Users take the cell holder off a spectrophotometer for cleaning without tools, by undoing two of these screws (2,000 a year); separate studs locate the holder, and the screws only pull it down. Each bears on a face 18 mm across, round a 6 mm hole and 1 mm below the top of the holder's aluminium base; 18.5 mm below that face, past a tray collar of 7 mm bore, is an aluminium pad 7.5 mm thick, tapped M5 right through. Fingers apply 0.3 N m, which pulls with about 0.3 / (0.2 x 0.005) = 300 N, no other part comes within 18 mm of the axis above the base, and spilled samples, water and 70% ethanol reach the screw.

Fingers alone must produce 300 N, and the screw must not push the holder off its studs. It is turned from 303 stainless, which stands the spills, then blackened. The knurled knob is 19 mm across, so 0.3 N m takes 0.3 / 0.019 = 16 N each from thumb and finger. A neck 7.5 mm long lifts the knob 6.5 mm above the base, for fingertips to reach round it. The neck is 13 mm thick and bears on the face round the hole with 300 N / 104 mm² = 2.9 MPa, which is gentle on aluminium. The 5 mm shank has 0.5 mm of air all round in its 6 mm hole, so the studs alone decide where the holder sits. Its length, 18.5 + 7.5 = 26 mm, uses the whole thread in the pad without standing out below. Only the last 10 mm are threaded.

CAD program (OpenSCAD, mm):

```openscad
// Thumb screw. Its rim is knurled, its tip threaded M5.

$fn = 96;

knob_d = 19;
knob_t = 5;
neck_d = 13;
neck_l = 7.5;
thumb_l = 26;

top = neck_l + knob_t;
r = knob_d / 2;

rotate_extrude()
    polygon([
        [0, -thumb_l],
        [1.9, -thumb_l],
        [2.5, 0.6 - thumb_l],
        [2.5, 0],
        [neck_d / 2, 0],
        [neck_d / 2, neck_l],
        [r - 0.5, neck_l],
        [r, neck_l + 0.5],
        [r, top - 0.5],
        [r - 0.5, top],
        [0, top]
    ]);
```
